We need the cross member that carries the cart's rear seat and its armrests. Two are fitted, one ahead of the other; that makes 4,000 a year.

It lies across two steel runners, each 30 mm wide, centred 330 mm to either side of the cart's centre line. At each end an armrest base is screwed to two round steel bosses of 18 mm diameter. They stand upright through your part, 476 and 528 mm from the centre line, and are welded in. The seat's hinge is on the same armrest base, so luggage on the folded seat loads the ends too: up to 2.1 kN down at each end in a 3 g jolt, midway between the bosses. A moulded cover rests on top and leaves 1,095 mm across inside. Damp, no direct rain.

The ends overhang the runners, and that decides the section. From a runner's outer face at 345 mm to the middle of the bosses at 502 mm is 157 mm, so 2.1 kN makes 330 Nm. A 30 x 60 x 3 box tube stood on edge has about 7.2 cm³, which gives 46 MPa. Plain S235 is ample and leaves room for people leaning on the armrests.

Each boss passes through an 18 mm hole in both the top and bottom wall. Welded there, it is held at two levels 60 mm apart, so it can't rock when the armrest is pulled sideways. The holes sit near the ends, where there is little bending.

The length is 1,092 mm: 18 mm of tube remains beyond the outer bosses' centres, and the cover still goes over. The bar is sawn square, drilled, welded and powder-coated.

CAD program (FreeCAD, mm):

```python
"""Kit bar."""

import FreeCAD as App
import Part
from FreeCAD import Vector

SIDES = (-1, 1)


def box_tube(w, h, wall):
    return {"w": w, "h": h, "wall": wall, "r": wall + 1}


def rounded_bar(w, h, length, r):
    box = Part.makeBox(length, w, h, Vector(-length / 2, -w / 2, -h / 2))
    edges = [e for e in box.Edges if abs(e.tangentAt(e.FirstParameter).x) > 0.99]
    return box.makeFillet(r, edges)


def bar(stock, length):
    """A sawn length along x, about its middle."""
    w, h, wall, r = stock["w"], stock["h"], stock["wall"], stock["r"]
    outer = rounded_bar(w, h, length, r)
    inner = rounded_bar(w - 2 * wall, h - 2 * wall, length, r - wall)
    return outer.cut(inner)


KIT_TUBE = box_tube(30, 60, 3)
REAR_ARM_SCREW_Y = (476, 528)
ARM_BOSS = {"d": 18}

holes = [
    Part.makeCylinder(ARM_BOSS["d"] / 2, KIT_TUBE["h"] + 2, Vector(s * y, 0, -KIT_TUBE["h"] / 2 - 1))
    for s in SIDES
    for y in REAR_ARM_SCREW_Y
]

result = bar(KIT_TUBE, 2 * REAR_ARM_SCREW_Y[1] + 36).cut(holes)
Part.show(result)
```
